- Turns a drive rod's pull into the swing of a post that carries knives.
- Datum: the pivot's axis; x forward, z up along the post.
- Pivot pin: spigot 16 mm, 5.5 long, with a 26 collar on one side and a 23 clamping washer on the other.
- Post: 22 mm square stainless tube against the outer face, its axis at x = -47, running up from z = -15.
- Drive rod: M10 bolt at (-3.6,-82.9). The rod's middle is 14 outside the plate's middle.
- A proximity switch looks at the inner face and must see the rear edge at x = -54 where z = 50.
- Load: 200 N at the rod, reversing 117 times a minute.
- Two per machine, so 800 a year. Flour, some steam.

Three points have to be joined in one plane, so a flat plate does it. The spigot is 5.5 mm long; at 6 mm the plate stands proud by 0.5 mm, and the washer clamps the plate and not the pin. I choose 304 because it welds to the stainless post and needs no coating afterwards.

The outline is a band round the three places: 14 mm radius at the rod, 22 at the pivot, and a tall pad beside the post that gives the welds length. The pad's rear edge is straight and lies at x = -54, which gives the switch a clean edge.

The rod's pull makes 200 N x 83 mm = 16.6 N m at the pivot. Counting only the 44 mm wide ring round the 16 mm bore, the section has 1,840 mm³, so the bending stress in the plate's own plane is about 9 MPa at most. The rod also pulls 14 mm outside the plate's middle, and 200 N x 14 mm = 2.8 N m twists the plate. On the 28 mm of width left beside the bore that is about 11 MPa of shear. Together they make little over 20 MPa, a tenth of 304's yield strength of about 210 MPa.

The laser cuts the blank. The pivot's bore is then reamed, with a 0.5 mm lead-in on both sides, and the 10.2 mm rod hole drilled in a jig.

The part in CadQuery (millimetres):

```python
"""Rocker plate, drawn lying flat: y here is the brief's z, up along the post, and z = 0 is the middle of the thickness."""

import math
import cadquery as cq

THICK = 6
LEAD_IN = 0.5
POST = 22
POST_LEAN = 4
POST_OFFSET = -47
ROCKER_PAD = (0, 70)
PIN_SPIGOT_D = 16
TAIL_HOLE = 10.2
ROCKER_BACK = POST_OFFSET - 7
TAIL = 83
SWING_MIDDLE = -6.5


def polar(radius, degrees):
    return cq.Vector(radius * math.cos(math.radians(degrees)), radius * math.sin(math.radians(degrees)))


def rocker_tail(swing=0):
    return polar(TAIL, SWING_MIDDLE - swing - 90)


def hull(*discs):
    """The outline of a band round discs (x, y, radius); the discs go anticlockwise."""
    spans = []
    for (x0, y0, r0), (x1, y1, r1) in zip(discs, discs[1:] + discs[:1]):
        out = polar(1, math.degrees(math.atan2(y1 - y0, x1 - x0) - math.acos((r0 - r1) / math.hypot(x1 - x0, y1 - y0))))
        spans.append(((x0 + out.x * r0, y0 + out.y * r0), (x1 + out.x * r1, y1 + out.y * r1)))
    outline = cq.Workplane("XY").moveTo(*spans[0][0])
    for (_, b), (c, _) in zip(spans, spans[1:] + spans[:1]):
        outline = outline.lineTo(*b).tangentArcPoint(c, relative=False)
    return outline.close()


tail = rocker_tail(-POST_LEAN)
result = (
    hull(
        (tail.x, tail.y, 14),
        (0, 0, 22),
        (POST_OFFSET + POST / 2, ROCKER_PAD[1], 8),
        (ROCKER_BACK + 4, ROCKER_PAD[1], 4),
        (ROCKER_BACK + 4, ROCKER_PAD[0], 4),
    )
    .extrude(THICK / 2, both=True)
    .faces(">Z").workplane(origin=(0, 0, 0))
    .cskHole(PIN_SPIGOT_D, PIN_SPIGOT_D + 2 * LEAD_IN, 90)
    .faces("<Z").workplane(origin=(0, 0, 0))
    .cskHole(PIN_SPIGOT_D, PIN_SPIGOT_D + 2 * LEAD_IN, 90)
    .faces(">Z").workplane(origin=(tail.x, tail.y, 0))
    .hole(TAIL_HOLE)
)
```
